A gripper must come off its robot arm as a whole, for cleaning, without anyone reaching screws inside it. Design the piece that stays on the arm and holds the gripper's neck.

Arm side: ISO 9409-1-50-4-M6, with a 31.5 mm centring bore, four M6 on a 50 mm circle at 45° and every 90°, and a 6 mm dowel hole at 0°. M6 heads are 10 mm across and 6 high.

Gripper side: a flat face 63 mm across, with a 23.96 mm spigot that stands out 14 mm. Round the spigot runs a groove, 2 mm deep with 45° flanks, whose middle is 5.1 mm from the flat face. A 4 mm pin stands out 6.5 mm from the face, 26 mm off centre at 180°.

The two faces may lie up to 13 mm apart. Expect 3 kg centred 100 mm out, and 20 Nm of twist. 750 a year; an Allen key is the only tool.

The neck hides the M6 screws, so the release has to be at the rim. Two M5 cone point screws go in from the side, at 90 and 270°, between the M6 holes. They lie 6 mm from the gripper's face, while its groove is centred at 5.1. Each cone therefore bears on the groove's flank nearer the arm and pulls the gripper down onto the face as it is tightened. Two loosened screws free the hand.

The disc is 63 mm across and 11 thick: 4.5 mm under the M6 heads, 6 for the heads and 0.5 to spare. A 24 mm bore guides the neck. A spigot of 31.46 mm, 4 mm long, centres the disc in the arm.

Twist goes through pins. A 5.98 mm hole holds the dowel that enters the arm, and a 4.02 mm hole takes the gripper's pin, where 20 Nm at 26 mm is 770 N, or 61 MPa.

Turning 6061-T6 keeps bore and spigot in line. The piece is anodised, with its fits masked.

The model, in OpenSCAD:

```openscad
/*
Hand coupling. Stays on the flange. Two set screws in its rim hold the hand's neck, so the hand comes off as a whole.
z = 0 is the arm's face, and the gripper's face lies at z = 11.
*/

$fn = 96;
eps = 0.01;

PRESS = 0.02;
SLIP = 0.04;
CLEAR_6 = 6.6;

FLANGE_D = 63;
FLANGE_BORE = 31.5;
FLANGE_PCD = 50;
COUPLING_T = 11;
DISC_SEAT = 4.5;
NECK_D = 24;
NECK_PIN = [4, 12];
NECK_PIN_AT = [-26, 0];
NECK_SCREW = [5, 20];
NECK_SCREW_Z = 5;

// A hole from the origin down.
module drilled(d, depth) {
    translate([0, 0, -depth])
        cylinder(d = d, h = depth + eps);
}

// Places on a pitch circle; the first lies half a step from the x axis.
module circle_of(d, count, z = 0) {
    for (k = [0 : count - 1])
        rotate([0, 0, (k + 0.5) * 360 / count])
            translate([d / 2, 0, z])
                children();
}

// The half section of the disc, with a lead-in on each square outer edge.
module section(d, t, bore, edge) {
    r = d / 2;
    inner = bore / 2;
    spigot = FLANGE_BORE / 2 - SLIP / 2;

    polygon([
        [inner, -4 + edge], [inner + edge, -4],
        [spigot - edge, -4], [spigot, -4 + edge],
        [spigot, 0],
        [r - edge, 0], [r, edge],
        [r, t - edge], [r - edge, t],
        [inner + edge, t], [inner, t - edge]
    ]);
}

// A disc for the ISO 9409-1 flange, with its centring spigot, four sunk screws and the dowel's hole.
module tool_disc(d, t, bore) {
    difference() {
        rotate_extrude($fn = 192)
            section(d, t, bore, edge = 0.6);

        circle_of(FLANGE_PCD, 4, t) {
            drilled(CLEAR_6, t + eps);
            drilled(10.5, t - DISC_SEAT);
        }
        translate([FLANGE_PCD / 2, 0, t])
            drilled(6 - PRESS, t + eps);
    }
}

module neck_screws(r) {
    circle_of(2 * r, 2, NECK_SCREW_Z)
        rotate([0, 90, 0])
            children();
}

difference() {
    tool_disc(FLANGE_D, COUPLING_T, NECK_D);

    neck_screws(FLANGE_D / 2)
        drilled(NECK_SCREW[0], (FLANGE_D - NECK_D) / 2 + 1);

    translate([NECK_PIN_AT[0], NECK_PIN_AT[1], COUPLING_T])
        drilled(NECK_PIN[0] + SLIP / 2, COUPLING_T + eps);
}
```
